To make a fly reel click and hold back its spool, this part rides on a wheel of 20 module 1 teeth, 22 mm over the tips and 17.5 mm at the roots, and must yield at every tooth in both directions, even if the wheel reverses with a tooth right under the contact. It moves on a fixed 3.35 mm pin 18 mm from the wheel's axis, with 3.6 mm of room along the pin; a flat spring leg, lying square to the line of centres 21 mm from the wheel's axis, presses it toward the wheel and has to centre it. Tooth force reaches 8 N, the wheel also slides in endways behind a 45° cone on its teeth, the place is greased but wet, and 300 a year are wanted.

Each click is a small blow on a hard tooth, so the pawl is 420 stainless, milled, hardened and tumbled. It is 3.5 mm thick, which leaves 0.1 mm of float on the pin.

The nose reaches 8 mm from the pin and so stands 1 mm deep in the teeth. It is rounded 0.5 mm and clears a tooth after swinging about 23°. Opposite it is a flat base, 3 mm from the pin and 9 mm wide over its rounded corners. The spring leg lies flat on this base and centres the nose; a swing either way lifts one corner about 1.4 mm against it.

On a round hole the nose would jam against a tooth on the centre line. The hole is therefore a slot, 3.5 mm wide and 4.7 mm long. It lets the pawl lift 1.2 mm, more than the 1 mm needed, and that lift also lets the coned wheel slide in. The thinnest wall beside the slot is 1.1 mm.

The model, in OpenSCAD:

```openscad
// Pawl, at rest: the origin is on the pin's axis, 18 mm from the wheel's, and the nose points to -Y, toward the wheel.

$fn = 96;

PAWL_NOSE = 8;
PAWL_BASE = 3;
PAWL_HEEL = 4;
PAWL_R = 0.5;
PAWL_T = 3.5;
PAWL_HOLE_D = 3.5;
PAWL_LIFT = 1.2;  // the hole is a slot, so that the pawl rides over a tooth when the spool reverses

linear_extrude(PAWL_T)
    difference() {
        offset(r = PAWL_R)
            polygon([
                [0, PAWL_R - PAWL_NOSE],
                [PAWL_HEEL, PAWL_BASE - PAWL_R],
                [-PAWL_HEEL, PAWL_BASE - PAWL_R]
            ]);
        hull()
            for (y = [-PAWL_LIFT, 0])
                translate([0, y])
                    circle(d = PAWL_HOLE_D);
    }
```
